A drone's arm is a 30 mm tube with a 1.5 mm wall, lying between two hub plates. It must neither turn nor pull out, even if someone lifts the loaded aircraft by one arm (240 N), and the M4 bolt that passes through it must not flatten it. Your part does both jobs.

Measure from the lower plate's top face. The tube's axis is at 18 mm, with 8.2 mm holes top and bottom. The upper plate lies from 36 to 39 mm and also has an 8.2 mm hole. The bolt comes from above, pulls with about 4 kN, and screws into a nut set in a 5.4 mm hole in the lower plate. Wires in the tube leave 10 mm free across the bolt. At one of the six arms a 3 mm shelf lies on the upper plate, with a 13 mm opening round the bolt.

To change an arm, a mechanic takes off the shelf with the battery on it, and must then get the part out by hand. We use 120 a year.

The bolt's pull should go straight from its head to the lower plate and bypass the tube. A sleeve standing on that plate does this. It is 42.5 mm long, so it ends 3.5 mm above the upper plate.

The outside is 8 mm, a sliding fit in the 8.2 mm holes and clear of the wires. The 4.5 mm bore passes the bolt. That leaves 34 mm² of metal, and 4 kN makes 116 MPa. At the foot, round the 5.4 mm hole, only about 20 mm² touches the plate and sees 200 MPa, still below 6061's yield of about 275. A 240 N pull on the arm presses on two tube walls: 240 / (2 × 8 × 1.5) = 10 MPa.

The top 2.5 mm widens to a 12 mm head that fits the opening above. It sits 1 mm clear of the plate, so fingers can lift it once the shelf is off, and the bolt never presses it onto the plate. Everything is round, so I turn it from bar, chamfer its ends 0.3 mm to help it in, and anodise it.

The model, in build123d:

```python
"""Crush sleeve. It pins the tube and keeps its bolt from crushing it; fingers lift it out by its head"""

from build123d import *

CLEAR = {3: 3.4, 4: 4.5, 5: 5.5}
PLATE_T = 3
CLAMP_HEIGHT = 18
SLEEVE_D = 8
SLEEVE_PROUD = 3.5
SLEEVE_HEAD = (12, 2.5)
LEAD_IN = 0.3
DOWN = (0, 0, -1)
ON_FLOOR = (Align.CENTER, Align.CENTER, Align.MIN)


def rod(start, way, d, length, mode=Mode.ADD):
    add(Solid.make_cylinder(d / 2, length, Plane(start, z_dir=way)), mode=mode)


SLEEVE_LENGTH = 2 * CLAMP_HEIGHT + PLATE_T + SLEEVE_PROUD

with BuildPart() as sleeve:
    Cylinder(SLEEVE_D / 2, SLEEVE_LENGTH, align=ON_FLOOR)
    rod((0, 0, SLEEVE_LENGTH), DOWN, *SLEEVE_HEAD)
    rims = sleeve.edges().filter_by(GeomType.CIRCLE).sort_by(Axis.Z)
    chamfer([rims[0], rims[-1]], LEAD_IN)
    Hole(CLEAR[4] / 2)

result = sleeve.part
```
